- Guides the electric lead of a lift actuator where it rises in front of a control box, so that it can't sag into moving parts.
- Mounts on the box's upright front wall, which is 2 mm steel.
- The lead is 7 mm thick and passes vertically. It runs in a rubber grommet made for a 20 mm hole and a 3 mm edge; the grommet's lip is 25 mm across.
- The grommet's axis lies 20 mm from the wall.
- The actuator swings about 3°, so the lead hardly moves. Allow for a tug of 100 N by hand.
- Rain and vibration.
- Needed: 600 a year.

A small shelf with one hole is enough. It is laser-cut from 3 mm S235, because the grommet's groove is made for that thickness, and it stays flat.

The shelf is 40 mm wide and reaches 36 mm from the wall. With the 20 mm hole centred 20 mm out, 10 mm of steel remain on each side and 6 mm in front. The grommet's lip clears the wall by 7.5 mm, which leaves room for the weld.

The straight back edge is welded to the box before coating, so there is no screw hole to leak. A 100 N tug at the hole bends the root by 100 × 20 / (40 × 3² / 6) = 33 MPa, well within S235. The two outer corners are rounded to 4 mm.

The model, in CadQuery:

```python
"""Lead eye. Stands out from the box's front, and guides an actuator's lead."""

import cadquery as cq

DECK_T = 3
LEAD_EYE = (40, 36)
LEAD_EYE_HOLE = 20

w, reach = LEAD_EYE
result = (
    cq.Workplane("XY")
    .box(w, reach, DECK_T, centered=(True, True, False))
    .translate((0, -reach / 2, -DECK_T))
    .edges("|Z and <Y")
    .fillet(4)
    .cut(
        cq.Workplane("XY")
        .center(0, -w / 2)
        .circle(LEAD_EYE_HOLE / 2)
        .extrude(-DECK_T)
    )
)
```
